A two-bladed folding propeller has its blades between two cheeks. The lower cheek belongs to the hub; design the upper one, which comes off to change a blade.

From the rotor's axis:

- Two blade bolts, with plain 7.95 mm shanks, stand 29 mm either side. They must fit without shake. Their 11.6 mm heads rest on top.
- The hub's two posts, 28 mm wide, run from 3 to 13.7 mm on each side. Four M3 countersunk screws on an 18 mm square go down through them.
- Each blade pulls outward with 2.7 kN at 4,300 rpm, half of it on this cheek.
- A spring washer 16 mm across presses up round each bolt.
- Open air, spray and grit.
- 2,000 a year.

Each bolt pulls this cheek outward with 1.35 kN, and the two pulls balance through it. A flat strip does that, so it is laser-cut from 3 mm 6061 sheet: 84 x 28 mm with round ends, as wide as the posts.

The pull presses the hole's wall with 1,350 / (8 x 3) = 56 MPa. Beside the hole 20 mm of width is left, which gives 23 MPa, and the countersunk section is about the same. Beyond each hole there are 9 mm to the end. All of this is far below yield, which suits a load that returns with every flight.

A laser's edge is too rough for a bolt that must not shake, so the pivots are reamed to 8 mm in a jig, and the screw holes are countersunk there too. The coating is masked, so that it doesn't narrow the reamed holes.

The model, in FreeCAD:

```python
"""Hub plate."""

import FreeCAD as App
import Part
from FreeCAD import Vector

FREE = {3: 3.4, 4: 4.5}  # clearance holes
CSK_M3 = 6.72  # head of ISO 10642 M3
DOWN = Vector(0, 0, -1)
QUADRANTS = ((1, -1), (-1, -1), (-1, 1), (1, 1))


def four(x, y):
    return [(sx * x, sy * y) for sx, sy in QUADRANTS]


def pin(at, along, d, length, d_end=None):
    """A cylinder, or a cone for a countersink."""
    if d_end is not None:
        return Part.makeCone(d / 2, d_end / 2, length, at, along)
    return Part.makeCylinder(d / 2, length, at, along)


def drilled(holes):
    """What a list of holes takes away."""
    cutters = []
    for at, along, d, depth, sink in holes:
        cutters.append(pin(at, along, d, depth))
        if sink:
            cutters.append(pin(at, along, sink, sink / 2, 0))
    return cutters


HUB_SCREWS, PIVOT_X = four(9, 9), 29
HUB_W = 28
HUB_PLATE_T = 3
PIVOT_D = 8
HUB_PLATE_HOLES = [
    *[(Vector(x, y, HUB_PLATE_T), DOWN, FREE[3], HUB_PLATE_T, CSK_M3) for x, y in HUB_SCREWS],
    *[(Vector(x, 0, HUB_PLATE_T), DOWN, PIVOT_D, HUB_PLATE_T, 0) for x in (-PIVOT_X, PIVOT_X)],
]


def hub_plan():
    x, r = PIVOT_X - 1, HUB_W / 2
    return Part.Face(Part.Wire([
        Part.LineSegment(Vector(-x, -r, 0), Vector(x, -r, 0)).toShape(),
        Part.Arc(Vector(x, -r, 0), Vector(x + r, 0, 0), Vector(x, r, 0)).toShape(),
        Part.LineSegment(Vector(x, r, 0), Vector(-x, r, 0)).toShape(),
        Part.Arc(Vector(-x, r, 0), Vector(-x - r, 0, 0), Vector(-x, -r, 0)).toShape(),
    ]))


plate = hub_plan().extrude(Vector(0, 0, HUB_PLATE_T))
for cutter in drilled(HUB_PLATE_HOLES):
    plate = plate.cut(cutter)

result = plate.removeSplitter()
Part.show(result)
```
